A belly door on a delivery drone needs a stiff cross piece at each end, tied to the bar it turns with.

- Datum: the hinge axis. Inboard and up are positive, door shut.
- A hexagon bar, 8 across flats, lies on the axis and must turn with the door.
- The door's inner face is 17.4 below the axis at 84 inboard. It rises 3° toward the hinge, then turns up in a corner of about 28 radius and ends 13 outboard, 3 above the axis. This piece must support it.
- At one end of the door, a 2 mm wire link hooks in at 22.5 inboard, 13 up, and pulls upward with up to 155 N. It swings as the door opens by 90°.
- The door's torque reaches 2.7 N m.
- Outdoor air, rain.
- 240 a year; one shape for all positions.

One flat shape can be rib, horn and key together, so I have it laser-cut from 3 mm aluminium 6061-T6. ABS would weigh 4 g a piece instead of 10, but it melts at the laser's cut and gives off hydrogen cyanide, and it is too weak for the key, as the sum below shows. Aluminium cuts cleanly and needs no finish here. Roughen it and bond it to the plastic door with epoxy.

The lower edge follows the door's inner face with 0.1 mm for glue, from 68 mm inboard round the corner past the hinge. That long seam spreads the torque into the thin door. The hexagonal hole is 8.2 mm across flats: the bar turns the rib by shape, and glue only takes up the play. At the driven end nearly all the torque passes through this hole. Even if it spreads evenly over the loaded half of each flat, 2.7 N m presses with 2700 / (6 x 3 x 2.31 x 1.155) = 56 MPa. ABS yields at about 40 MPa, so the hole would round out; 6061-T6 yields at about 240 MPa.

The link's eye is 2.4 mm, so the wire can swing. At 155 N it bears with 155 / (2 x 3) = 26 MPa, which is high for ABS but below its yield, and little for aluminium. About 4 mm of material surrounds the eye. Inboard of it the rib drops to a low strip, as the load there is small.

All four are alike. Those at the undriven ends simply leave the eye empty.

The part in build123d (millimetres):

```python
"""Door rib, drawn in the aircraft's cross-section: x outboard from the middle plane, y up. The hinge axis is at (84, -140).

The door is a piece of the pod's skin, so the rib's lower edge is taken from the pod's section.
"""

import math
from bisect import bisect
from build123d import *

GLUE = 0.1
POD_WALL = 1.6
CROWN = 3  # deck and belly fall away from the middle by this angle
NOSE_TIP, NOSE_JOINT, CONE_JOINT, CONE_END = 369, 156, -570, -690
POD_ROWS = [  # x, half width, top, bottom, upper corner (across, high), lower corner (across, high), bulge, chine
    (CONE_END, 17.5, 18, -18, 16.5, 16, 16.5, 16, 0, 1),
    (-660, 21, 20, -21, 17, 17, 19, 18, 0, 1),
    (-635, 26, 22, -28, 15, 15, 22, 22, 0, 4),
    (-612, 32, 23, -42, 14, 14, 24, 24, 0, 9),
    (-595, 36, 23.5, -55, 13, 13, 25, 25, 0, 14),
    (CONE_JOINT, 43, 24.5, -70, 12, 12, 26, 26, 0, 18),
    (-500, 62, 28, -107, 14, 13, 30, 28, 0, 24),
    (-430, 79, 32, -139, 20, 16, 32, 30, 0, 28),
    (-375, 88, 36, -157, 26, 20, 31, 30, 3, 29),
    (-335, 92, 41, -159, 30, 24, 30, 30, 10, 29),
    (-310, 92, 46, -159, 30, 24, 30, 30, 10, 29),
    (-283, 92, 63, -159, 24, 22, 30, 30, 10, 29),
    (-224, 92, 78, -159, 20, 20, 30, 30, 10, 29),
    (-90, 92, 86, -159, 20, 20, 30, 30, 10, 29),
    (30, 92, 87, -159, 20, 20, 30, 30, 10, 29),
    (NOSE_JOINT, 88, 88, -156, 21, 21, 31, 31, 10, 27),
    (200, 85, 87, -150, 34, 38, 42, 44, 7, 22),
    (250, 79, 79, -137, 58, 72, 60, 72, 1, 14),
    (290, 69, 61, -119, 61, 76, 61, 76, 0, 6),
    (325, 53, 30, -92, 49, 53, 49, 53, 0, 2),
    (350, 35, 0, -65, 32.5, 28, 32.5, 28, 0, 1),
    (364, 17, -17, -46, 16, 12.5, 16, 12.5, 0, 0.4),
    (NOSE_TIP, 2, -29, -33, 1.8, 1.6, 1.8, 1.6, 0, 0.1),
]
DOOR_AXIS = (84, -140)
DOOR_RIB_T = 3  # aluminium 6061-T6; in ABS the bar would round out its hole
DOOR_BAR = 8
DOOR_HORN, DOOR_HORN_ANGLE = 26, 150
PARCEL_X = -160
ROD_HOLE = 2.2


def polar(r, angle, centre=(0, 0)):
    return centre[0] + r * math.cos(math.radians(angle)), centre[1] + r * math.sin(math.radians(angle))


def outline(points):
    """A face through corners (x, y), or (x, y, radius) where they are rounded."""
    corners = []
    for before, here, after in zip([points[-1], *points], points, [*points[1:], points[0]]):
        p, r = Vector(*here[:2]), here[2] if len(here) > 2 else 0
        u, v = (Vector(*before[:2]) - p).normalized(), (Vector(*after[:2]) - p).normalized()
        half = math.radians(u.get_angle(v)) / 2
        corners.append([p + u * (r / math.tan(half)), p + (u + v).normalized() * (r / math.sin(half) - r), p + v * (r / math.tan(half))] if r else [p])
    arcs = [Edge.make_three_point_arc(*c) for c in corners if len(c) == 3]
    lines = [Edge.make_line(a[-1], b[0]) for a, b in zip(corners, [*corners[1:], corners[0]]) if (a[-1] - b[0]).length > 1e-6]
    face = Face(Wire(arcs + lines))
    return face if face.normal_at().Z > 0 else -face


def between(rows, x):
    """The row at x, on straight lines through the given rows."""
    k = min(max(bisect([r[0] for r in rows], x) - 1, 0), len(rows) - 2)
    t = (x - rows[k][0]) / (rows[k + 1][0] - rows[k][0])
    return [a + (b - a) * t for a, b in zip(rows[k][1:], rows[k + 1][1:])]


def faired(rows, x):
    """The row at x, on smooth curves that pass through the given rows and never overshoot them."""
    if not rows[0][0] < x < rows[-1][0]:
        return between(rows, x)
    k = bisect([r[0] for r in rows], x) - 1
    h = rows[k + 1][0] - rows[k][0]
    t = (x - rows[k][0]) / h

    def slope(i, c):
        p, q = ((rows[j + 1][c] - rows[j][c]) / (rows[j + 1][0] - rows[j][0]) for j in (max(i - 1, 0), min(i, len(rows) - 2)))
        return 2 * p * q / (p + q) if p * q > 0 else 0

    return [(1 + 2 * t) * (1 - t) ** 2 * rows[k][c] + t * (1 - t) ** 2 * h * slope(k, c) + t * t * (3 - 2 * t) * rows[k + 1][c]
            + t * t * (t - 1) * h * slope(k + 1, c) for c in range(1, len(rows[0]))]


def quarter(a, corner, b):
    """The poles of a quarter ellipse from a to b."""
    pull = 4 / 3 * math.tan(math.pi / 8)
    return [a, a + (corner - a) * pull, b + (corner - b) * pull, b]


def chain(runs):
    """A wire of lines (two points) and Bezier curves (more)."""
    return Wire([Edge.make_line(*r) if len(r) == 2 else Edge.make_bezier(*r) for r in runs])


def both_sides(runs):
    return [*runs, *([Vector(p.X, -p.Y, p.Z) for p in reversed(r)] for r in reversed(runs))]


def pod_row(x, inset=0):
    """The pod's sizes at x, inset square to the skin."""
    def girth(v):
        return -math.sqrt(NOSE_TIP + 0.1 - min(v, NOSE_TIP))

    rows = [(girth(r[0]), *r[1:]) for r in POD_ROWS]
    row, behind, ahead = (faired(rows, girth(x + dx)) for dx in (0, -1, 1))
    half, top, bottom = (row[i] - sign * inset * math.hypot(1, (ahead[i] - behind[i]) / 2) for i, sign in enumerate((1, 1, -1)))
    shrink = max(inset, row[0] - half)
    return half, top, bottom, *(r - (shrink if x > NOSE_JOINT else inset) for r in row[3:7]), *row[7:]


def pod_runs(x, inset=0):
    """The left half of the pod's section: deck, shoulder, side, bulge, bilge and belly."""
    half, top, bottom, upper_y, upper_z, lower_y, lower_z, bulge, chine = pod_row(x, inset)
    fall, wide = math.tan(math.radians(CROWN)), half + bulge
    high, low = top - half * fall, bottom + wide * fall
    fit = min(1, 0.95 * (high - low) / (upper_z + lower_z + chine))
    upper_y, lower_y = min(upper_y, 0.96 * half), min(lower_y, 0.96 * wide)

    def p(y, z):
        return Vector(x, y, z)

    shoulder = quarter(p(half - upper_y, high + upper_y * fall), p(half, high), p(half, high - upper_z * fit))
    bilge = quarter(p(wide, low + lower_z * fit), p(wide, low), p(wide - lower_y, low - lower_y * fall))
    knee, rise = bilge[0].Z, chine * fit
    swell = [p(half, knee + rise), p(half + bulge / 2, knee + rise * 2 / 3), p(wide, knee + rise / 3), bilge[0]]
    return [[p(0, top), shoulder[0]], shoulder, [shoulder[-1], swell[0]], swell, bilge, [bilge[-1], p(0, bottom)]]


def pod_section(x, inset):
    """The pod's section at x as a flat face: y across, z up."""
    face = Face(chain([[Vector(p.Y, p.Z) for p in run] for run in both_sides(pod_runs(x, inset))]))
    return face if face.normal_at().Z > 0 else -face


DOOR_EYE = polar(DOOR_HORN, DOOR_HORN_ANGLE, DOOR_AXIS)


def plate(face, thickness, holes=()):
    """A flat piece about its middle plane; holes are (x, y, diameter)."""
    with BuildPart() as piece:
        with BuildSketch():
            add(face)
            for x, y, d in holes:
                with Locations((x, y)):
                    Circle(d / 2, mode=Mode.SUBTRACT)
        extrude(amount=thickness / 2, both=True)
    return piece.part


def bar_hole():
    return Pos(*DOOR_AXIS) * outline([polar((DOOR_BAR / 2 + GLUE) / math.cos(math.pi / 6), 60 * k) for k in range(6)])


(y, z), (ey, ez) = DOOR_AXIS, DOOR_EYE
face = outline([(16, -175), (16, -151), (ey - 12, -147, 6), (ey - 4, ez + 7, 4.5), (y + 5, z + 8, 7), (y + 26, z - 3), (y + 26, -175)])

result = plate((face & pod_section(PARCEL_X, POD_WALL + GLUE)) - bar_hole(), DOOR_RIB_T, [(ey, ez, ROD_HOLE + 0.2)])
```
